Design the cap that closes the rod end of an air cylinder. z = 0 is the barrel's end face, +z points outward.

- Barrel: 20 mm bore, 36 mm square with three T-slots. An O-ring 20.5 x 1 seals on its end.
- Rod: 10 mm, in a bush 10 x 12 x 6, with a wiper seal 10 x 14 x 3.8. Side force at the bush: 931 N.
- Guide rods: 5 mm at (±12.37, ±12.37), same signs, in bushes 5 x 7 x 10. In the barrel they run through passages 6.2 mm wide.
- Screws at (-11, 11) and (11, -11): M7, heads 10 x 6 mm, sunk.
- Bumper: 16.6 x 3 mm, bead 18.2 x 0.7 mm, four 1.8 mm pips 1.2 mm long on 7.6 mm radius, one under each of its four pads. The 2.5 mm air ways between the pads are open to the floor outside 6.4 mm radius. The piston's hub, 17 mm in diameter and 1 mm long, meets it at z = -1.75 with 1,250 N and enters the spigot.
- M5 port at z = 4.25, facing -y; 15 bar.
- A spanner needs the space above z = 12.5.
- Yearly need: 1,500.

Rod, bore and seal must share one axis, so spigot, bush seat and seal groove are turned in one chucking. The blank is a slice of extruded 6061-T6 with the barrel's outline; ports and screw seats are then milled and drilled, and the piece is anodised.

Length is the problem. In 12.25 mm the cap stacks wiper opening, 3.2 mm seal groove, 0.8 mm land and rod bush. The bumper sits in the hollow spigot, on a floor at z = 1.25, so its 3 mm reach exactly z = -1.75. An undercut holds its bead, and four 2 mm holes take the pips.

Guide bushes go in from the joint face, where the barrel shuts them in; a 5.5 mm throat leaves a shoulder outside. The O-ring groove is 0.75 mm deep and squeezes the 1 mm cord by a quarter.

Air goes from the port through a 2 mm drilling and a 1.5 mm riser to the bumper's floor. Screw seats 6.2 mm deep sink the heads by 0.2 mm.

The part in CadQuery (millimetres):

```python
"""Front cap."""

import math
import cadquery as cq

STROKE = 90
SIDE = 36
CORNER_R = 5
BODY_L = 38 + STROKE
CAP_T = 12.25
BARREL_L = BODY_L - 2 * CAP_T
EDGE = 0.3  # chamfer of lead-ins
BREAK = 0.2  # chamfer of outlines, hole mouths and thin lands
TAN_LEAD = math.tan(math.radians(30))  # slope of the lead-ins that seals and bushes pass
DRILL_POINT = 140
M5 = (5, 0.8, 4.2, 5.5)
M7_FINE = (7, 0.75, 6.25, 7.4)
SLOT_MOUTH = 6
SLOT_W = 7.2
SLOT_DEPTH = 6
SLOT_LIP = 1.8
SLOT_R = 0.5
MOUNT_PITCH = 22
FALLING = [(-MOUNT_PITCH / 2, MOUNT_PITCH / 2), (MOUNT_PITCH / 2, -MOUNT_PITCH / 2)]  # the cap screws' diagonal
SCREW_SEAT_D, SCREW_SEAT_DEPTH = 10.5, 6.2
GUIDE_SPAN = 35
GUIDE_BUSH_D = 7
GUIDE_REAM_DEPTH, GUIDE_SEAT_DEPTH = 10.5, 11  # takes the longest bush
REAMER_STEP = 0.2  # the drilled end of a blind reamed seat
GUIDE_THROAT_D = 5.5  # in the cap's outer face
GUIDE_AT = [(s * GUIDE_SPAN / 2 * math.cos(math.radians(45)), s * GUIDE_SPAN / 2 * math.sin(math.radians(45))) for s in (-1, 1)]
GLAND_DEPTH = 0.75
CAP_GLAND_D, CAP_GLAND_BORE = 22.6, 20.1  # in the joint face; the ring seals on the barrel's end
LAND, FRONT_LAND = 0.8, 1
HUB_L = 1
SEAL_GROOVE_W = 2.5
RING_W = 4
RIM_L = RING_W + LAND + SEAL_GROOVE_W + FRONT_LAND
SPIGOT_D, FRONT_SPIGOT_L, REAR_SPIGOT_L = 19.95, 1.4, 1.1
BUMPER_SEAT_D = 17.6  # leaves the pads room to bulge
UNDERCUT_D, UNDERCUT_W = 18.3, 0.8  # at the seat's floor
BUMPER_T = 3
PIP_R = 7.6
PIP_HOLE_D, PIP_HOLE_DEPTH = 2, 1.5
PADS = 4
PIP_AT = [(PIP_R * math.cos(math.tau * (k + 0.5) / PADS), PIP_R * math.sin(math.tau * (k + 0.5) / PADS)) for k in range(PADS)]
BUMPER_TRAVEL = (BARREL_L - STROKE - RIM_L - FRONT_SPIGOT_L - REAR_SPIGOT_L) / 2  # what each bumper can give beyond the stroke
FRONT_FLOOR = BUMPER_T - BUMPER_TRAVEL - FRONT_SPIGOT_L + HUB_L
PORT_FROM_END = 8
PORT_Z = CAP_T - PORT_FROM_END
PORT_TAP_DEPTH, PORT_DRILL_DEPTH = 6, 7.5
FEED_D, FEED_DEPTH = 2, 10.8
RISER_D, RISER_R = 1.5, 7.3
WIPER_D, WIPER_L = 12.2, 0.8
ROD_SEAL_D, ROD_SEAL_GROOVE_W = 14, 3.2
THROAT_D = 10.4
ROD_BUSH_D = 12
ROD_BUSH_LEAD = 0.3
ROD_BUSH_TOP = CAP_T - WIPER_L - ROD_SEAL_GROOVE_W - LAND


def point_length(d):
    """Length of a drill's point."""
    return d / 2 / math.tan(math.radians(DRILL_POINT / 2))


def section():
    """The outline of barrel and cap: a rounded square with three switch slots and a plain port side."""
    under_lip = SLOT_LIP + (SLOT_W - SLOT_MOUTH) / 2
    flank = [(1, SLOT_MOUTH / 2), (-SLOT_LIP, SLOT_MOUTH / 2), (-under_lip, SLOT_W / 2), (-SLOT_DEPTH, SLOT_W / 2)]
    slot = [*flank, *[(x, -y) for x, y in reversed(flank)], flank[0]]
    sides = [cq.Location((x, y, 0), (0, 0, 1), angle) for x, y, angle in ((SIDE / 2, 0, 0), (0, SIDE / 2, 90), (-SIDE / 2, 0, 180))]
    return (
        cq.Sketch()
        .rect(SIDE, SIDE)
        .push(sides)
        .polygon(slot, mode="s")
        .reset()
        .vertices()
        .filter(lambda v: min(abs(v.X), abs(v.Y)) < SLOT_W)
        .fillet(SLOT_R)
        .reset()
        .vertices()
        .filter(lambda v: min(abs(v.X), abs(v.Y)) > SLOT_W)
        .fillet(CORNER_R)
        .reset()
    )


def stepped_hole(*steps, mouth=BREAK, pointed=False):
    """What a hole of (diameter, depth) steps takes out below z = 0, with a chamfered mouth and, if pointed, the drill's cone."""
    points, top = [(0, 0)], 0
    if mouth:
        points, top = [(0, 0), (steps[0][0] / 2 + mouth, 0)], mouth
    for d, depth in steps:
        points += [(d / 2, -top), (d / 2, -depth)]
        top = depth
    points.append((0, -top - (point_length(steps[-1][0]) if pointed else 0)))
    return cq.Workplane("XZ").polyline(points).close().revolve(360, (0, 0, 0), (0, 1, 0))


def turned(hole, angle):
    """A hole turned about the x axis: 90 runs it toward +y, 180 upward."""
    return hole.rotate((0, 0, 0), (1, 0, 0), angle)


def profile_slice(length):
    """A length of the profile with both outlines chamfered."""
    return cq.Workplane("XY").placeSketch(section()).extrude(length).faces("<Z or >Z").edges().chamfer(BREAK)


def cap(screws, spigot, floor):
    """What both caps share. The joint face lies on z = 0, the spigot points down and the port toward -y."""
    blank = profile_slice(CAP_T)
    # spigot, and the O-ring's groove round it
    blank = blank.union(cq.Workplane("XY").circle(SPIGOT_D / 2).extrude(-spigot).faces("<Z").edges().chamfer(BREAK))
    blank = blank.cut(cq.Workplane("XY").circle(CAP_GLAND_D / 2).circle(CAP_GLAND_BORE / 2).extrude(GLAND_DEPTH))
    # the bumper's seat
    seat = turned(stepped_hole((BUMPER_SEAT_D, spigot + floor), mouth=EDGE), 180)
    blank = blank.cut(seat.translate((0, 0, -spigot)))
    blank = blank.cut(cq.Workplane("XY", origin=(0, 0, floor)).circle(UNDERCUT_D / 2).extrude(-UNDERCUT_W))
    pip_hole = turned(stepped_hole((PIP_HOLE_D, PIP_HOLE_DEPTH), mouth=0, pointed=True), 180)
    for x, y in PIP_AT:
        blank = blank.cut(pip_hole.translate((x, y, floor)))
    # port, feed drilling and the riser into the chamber
    port = turned(stepped_hole((M5[0], PORT_TAP_DEPTH), (M5[2], PORT_DRILL_DEPTH), pointed=True), 90)
    feed = turned(stepped_hole((FEED_D, FEED_DEPTH), mouth=0, pointed=True), 90)
    riser = turned(stepped_hole((RISER_D, PORT_Z), mouth=0, pointed=True), 180)
    blank = blank.cut(port.translate((0, -SIDE / 2, PORT_Z)))
    blank = blank.cut(feed.translate((0, -SIDE / 2, PORT_Z)))
    blank = blank.cut(riser.translate((0, -RISER_R, 0)))
    # seats of the cap screws
    screw_seat = stepped_hole((SCREW_SEAT_D, SCREW_SEAT_DEPTH), (M7_FINE[3], CAP_T))
    for x, y in screws:
        blank = blank.cut(screw_seat.translate((x, y, CAP_T)))
    return blank


front = cap(FALLING, FRONT_SPIGOT_L, FRONT_FLOOR)
rod_bore = stepped_hole((WIPER_D, WIPER_L), (ROD_SEAL_D, WIPER_L + ROD_SEAL_GROOVE_W), (THROAT_D, CAP_T - ROD_BUSH_TOP), (ROD_BUSH_D, CAP_T))
front = front.cut(rod_bore.translate((0, 0, CAP_T)))
guide_throat = stepped_hole((GUIDE_THROAT_D, CAP_T))
guide_seat = turned(stepped_hole((GUIDE_BUSH_D, GUIDE_REAM_DEPTH), (GUIDE_BUSH_D - REAMER_STEP, GUIDE_SEAT_DEPTH), mouth=EDGE), 180)
for x, y in GUIDE_AT:
    front = front.cut(guide_throat.translate((x, y, CAP_T))).cut(guide_seat.translate((x, y, 0)))
bush_lead = cq.Solid.makeCone(ROD_BUSH_D / 2 + ROD_BUSH_LEAD * TAN_LEAD, ROD_BUSH_D / 2, ROD_BUSH_LEAD, cq.Vector(0, 0, FRONT_FLOOR))
front = front.cut(cq.Workplane(obj=bush_lead))

result = front
```
